Please design the stand that holds the gearmotor of a desk-top pendulum rig. We need 1,000 a year, for indoor use, and the motor should stay visible.

Datum: the middle of the mounting square, on the face the stand rests on. Four M4 screws on a 51 mm square hold it down; their heads are 7 mm across. The gearmotor hangs shaft up, its 37 mm gearbox centred at x = 2.5. A 37 mm column stands above it, its foot at z = 63. Three M3 screws on a 31 mm circle, at 0, 120 and 240 degrees, pull column and gearbox together through your part.

The shaft is 6 mm, 21 mm long, in a 12 × 6 mm boss, 7 mm from the gearbox's middle at 210 degrees. The motor's body is 46 mm long. A board and a 17.4 mm wide socket hang 7.7 mm below it. The motor must go in and out complete. The arm above rocks the stand with up to 10 N m.

The stand must carry a motor that is longer, with its shaft, than the space under its top plate. I make it an open channel, 65 mm wide and deep, from 2 mm DC01: laser blank, four bends, powder coat. That needs no tooling and leaves the motor in view.

The shaft enters from the open side along a 6.5 mm slot, and the boss then rises into a 12.5 mm hole. While the boss is still below the plate, the socket hangs between the feet, which stand 33 mm apart, and clears the bench by just over 1 mm.

Rocking pulls on one wall with 10 / 0.063 = 160 N. The wall's middle is 6 mm outside the screws, so this pull bends the foot with about 1 N m, or 26 MPa across its holes.

The foot holes come within 2 mm of the bends and would be pulled out of shape, so they are drilled after bending.

CAD program (build123d, mm):

```python
"""Motor box."""

from math import cos, radians, sin
from build123d import *

M3_CLEAR = 3.4
M4_CLEAR = 4.5


def polar(radius, angle, centre=(0, 0)):
    return centre[0] + radius * cos(radians(angle)), centre[1] + radius * sin(radians(angle))


BOX_W, BOX_D = 65, 65
BOX_H, FOOT_GAP = 63, 33
BOX_T, BOX_BEND_R, BOX_CORNER_R = 2, 1, 2
MOUNT_PITCH = 51  # square of the four M4 that hold the box down
MOTOR_X = 2.5  # the gearbox's middle from the box's
BOSS_HOLE_D = 12.5
ENTRY_W, ENTRY_KNEE = 6.5, (1.5, 7)  # the slot by which the motor's shaft goes in, and where it turns square to the edge
BOLT_CIRCLE = 31
OUTPUT_OFFSET, OUTPUT_ANGLE = 7, 210
OUTPUT = polar(OUTPUT_OFFSET, OUTPUT_ANGLE)
MOTOR_Z = BOX_H - BOX_T
AXIS = (MOTOR_X + OUTPUT[0], OUTPUT[1])
COLUMN_ANGLES = (0, 120, 240)


def motor_cutout():
    """Boss hole, entry slot and three screw holes in the box's top."""
    with BuildSketch(Plane.XY.offset(MOTOR_Z)) as cutout:
        with Locations(AXIS):
            Circle(BOSS_HOLE_D / 2)
        SlotCenterPoint(tuple((a + b) / 2 for a, b in zip(AXIS, ENTRY_KNEE)), ENTRY_KNEE, ENTRY_W)
        with Locations(ENTRY_KNEE):
            Rectangle(ENTRY_W, BOX_D / 2, align=(Align.CENTER, Align.MIN))
        with Locations((MOTOR_X, 0)), Locations(*COLUMN_PLACES):
            Circle(M3_CLEAR / 2)
    return cutout.sketch


COLUMN_PLACES = [polar(BOLT_CIRCLE / 2, a) for a in COLUMN_ANGLES]

inner_w, inner_h = BOX_W - 2 * BOX_T, BOX_H - 2 * BOX_T
with BuildPart() as box:
    with BuildSketch(Plane.XZ):
        with Locations((0, BOX_H / 2)):
            RectangleRounded(BOX_W, BOX_H, BOX_BEND_R + BOX_T)
            RectangleRounded(inner_w, inner_h, BOX_BEND_R, mode=Mode.SUBTRACT)
        Rectangle(FOOT_GAP, 3 * BOX_T, mode=Mode.SUBTRACT)
    extrude(amount=BOX_D / 2, both=True)
    fillet([e for e in box.edges().filter_by(Axis.Z) if abs(abs(e.center().X) - FOOT_GAP / 2) < 0.01], BOX_CORNER_R)
    with BuildSketch():
        with GridLocations(MOUNT_PITCH, MOUNT_PITCH, 2, 2):
            Circle(M4_CLEAR / 2)
    extrude(amount=BOX_T, mode=Mode.SUBTRACT)
    extrude(motor_cutout(), amount=BOX_T, mode=Mode.SUBTRACT)

result = box.part
```
